A laboratory instrument's touchscreen sits in a grey bezel on a cream cover. A dark blue border, 8 mm wide, is wanted round the bezel. Sizes in mm from the screen's centre; w is the height above the cover's face.

- The cover below is flat, at w 0, and reaches at least 92 up and down the slope and 156 to each side.
- The bezel measures 250 × 168 at its widest, with 20 mm corners and long sides that bow out by 4. Its underside lies at w 1.5 and its face at w 3.7. It is screwed down from behind until its posts stop on a bracket, and can hold the border.
- Wiping cloths mustn't catch on the bezel's edge, which is square.
- The display, 203 × 146, stands up through the middle to w 0.
- The bezel's four posts, 7 in diameter, pass at ±113 across and ±52 up the slope.
- Frequent wiping with 70% ethanol mustn't take the colour off.
- 3,000 a year.

The border needs its own colour, so it is a part of its own. I mould it in blue PC-ABS V0. The colour goes right through, and ethanol has no paint to lift.

It needs no screws. A flange 1.5 mm thick runs inward under the bezel, which traps it against the cover. It isn't squeezed, as the bezel's posts stop on the bracket, and moulding tolerances can leave it 0.1 or 0.2 mm of play. The flange ends at a window of 205 × 148 mm, 1 mm clear of the display, and has four 7.4 mm holes for the bezel's posts. These also keep the trim in place.

Outside the flange the border rises to 4 mm, which is 0.3 mm above the bezel's face. That carries a cloth wiped inward over the bezel's edge. The outer edge has a 3.5 mm radius, but the inner one only 0.3 mm. A 2 mm radius there would lower the border to w 2 at the pocket's wall. The bezel's edge would then stand 1.7 mm proud beside a groove 1.1 mm wide at the top, and could catch a cloth. With 0.3 mm the wall reaches w 3.7, level with the bezel's face, and a cloth wiped outward meets only a rounded step of 0.3 mm. The pocket follows the bezel's outline with 0.2 mm of play all round, so the two parts drop together without force.

The border is 7.8 mm wide and 4 mm thick beside a 1.5 mm flange. Moulded solid, its face would sink and the frame might warp. So it has a groove all round in its underside, 3.8 mm wide and 2 mm deep, 2 mm from either side. That leaves walls of about 1.4 to 2 mm.

The part in build123d (millimetres):

```python
"""Screen trim. The origin is on the cover's face, 104 down the slope from the screen's centre; y runs up the slope and z is w."""

from math import radians, tan
from build123d import *

Z = Vector(0, 0, 1)
CUT = Mode.SUBTRACT
STAND = (Align.CENTER, Align.CENTER, Align.MIN)


def both(*points):
    """The points and their mirror images across the product's middle."""
    return [(side * p[0], *p[1:]) for p in points for side in (1, -1)]


def corners(x, y, z, middle=0):
    return both((x, middle - y, z), (x, middle + y, z))


SCREEN_V = 104
DISPLAY = (203, 146, 10.5)
BEZEL, TRIM_W, FLANGE = (125, 84, 4, 20), 8, 1.5  # half width, half height, crown, corner radius
BEZEL_BOSSES = corners(113, 52, -DISPLAY[2], SCREEN_V)


def on(points, way=Z):
    return Locations(*[Plane(p, z_dir=way).location for p in points])


def peg(points, way, d, length, draft=0, mode=Mode.ADD):
    with on(points, way):
        if draft:
            Cone(d / 2, d / 2 - length * tan(radians(draft)), length, align=STAND, mode=mode)
        else:
            Cylinder(d / 2, length, align=STAND, mode=mode)


def bore(points, way, d, depth, draft=0):
    peg(points, way, d, depth, draft, CUT)


def pad(plane, spots, w, h, r, depth, draft=0, mode=Mode.ADD):
    """Rounded rectangles, extruded from a plane."""
    with BuildSketch(plane) as sketch, Locations(*spots):
        RectangleRounded(w, h, r) if r else Rectangle(w, h)
    extrude(sketch.sketch, depth, taper=draft, mode=mode)


def level(z):
    return Plane.XY.offset(z)


def at_z(points, z, dy=0):
    return [(p[0], p[1] + dy, z) for p in points]


def bezel_outline(grow=0):
    w, h, crown, r = BEZEL[0] + grow, BEZEL[1] + grow, BEZEL[2], BEZEL[3] + grow
    with BuildSketch() as sketch:
        with BuildLine():
            for s in (1, -1):
                ThreePointArc((-w, s * (h - crown)), (0, s * h), (w, s * (h - crown)))
                Line((s * w, crown - h), (s * w, h - crown))
        make_face()
        fillet(sketch.vertices(), r)
    return Pos(0, SCREEN_V) * sketch.sketch


with BuildPart() as part:
    extrude(bezel_outline(TRIM_W), 4, dir=Z)
    fillet(part.faces().sort_by(Axis.Z)[-1].edges(), 3.5)
    extrude(level(FLANGE) * bezel_outline(0.2), 4, dir=Z, mode=CUT)
    fillet(part.faces().sort_by(Axis.Z)[-1].inner_wires()[0].edges(), 0.3)  # small, so that the wall covers the bezel's square edge
    extrude(bezel_outline(TRIM_W - 2) - bezel_outline(2.2), 2, dir=Z, mode=CUT)  # a groove from below, against sink marks
    pad(Plane.XY, [(0, SCREEN_V)], DISPLAY[0] + 2, DISPLAY[1] + 2, 2, FLANGE, mode=CUT)
    bore(at_z(BEZEL_BOSSES, 0), Z, 7.4, FLANGE)

result = part.part
```
